The driven end of a scrubbing roller needs a bearing housing on the inner face of a 3 mm steel side plate. That face is the datum. The plate has a 22 mm hole on the roller's axis and four countersunk M3 clearance holes on a 34 mm circle. Inward from the plate, the spindle is 12 mm thick as far as 16 mm and 16 mm thick from 17 mm on. Two sealed bearings, 12 x 28 x 8, and a shaft seal, 16 x 24 x 5, are given. The roller's hollow core turns round the housing: 42 mm bore, floor 25 mm from the plate. A belt pulls with up to 150 N beyond the plate, 18 mm from the datum. Dirty water surrounds it; 1,000 a year.

There are 42 mm of bore and 25 mm of depth to hide in, so the housing is a plain ring, 40 mm across and 24 mm long. It clears the turning core by 1 mm all round and at the end.

The two bearings lie side by side in a 27.98 mm bore, 16 mm deep. A 3 mm shoulder stops them on one side. On the other the side plate does, since its hole is smaller than the bearings, so no retaining ring is needed. Past the shoulder the seal sits in its own 24 mm bore, facing the water.

The overhung belt decides the bearing load: 150 × (18 + 12) / 8 = about 560 N on the nearer one, or 2.5 MPa on its seat. Aluminium 6061 carries that easily. It is turned, with both bores on one axis, and powder-coated outside. Four M3 threads fit in the 6 mm wall round the bearings, with 1.5 mm of metal either side.

CAD program (CadQuery, mm):

```python
"""Spindle housing."""

import cadquery as cq

HOUSING_PCD = 34
HOUSING_SECTION = [(14.5, 0), (19.6, 0), (20, 0.4), (20, 23.5), (19.5, 24), (12.5, 24), (12, 23.5), (12, 19), (11, 19), (11, 16), (13.99, 16), (13.99, 0.5)]


housing = (
    cq.Workplane("XZ")
    .polyline(HOUSING_SECTION)
    .close()
    .revolve(360, (0, 0), (0, 1))
    .copyWorkplane(cq.Workplane("XY"))
    .polarArray(HOUSING_PCD / 2, 45, 360, 4)
    .circle(3 / 2)
    .cutBlind(7)
)

result = housing
```
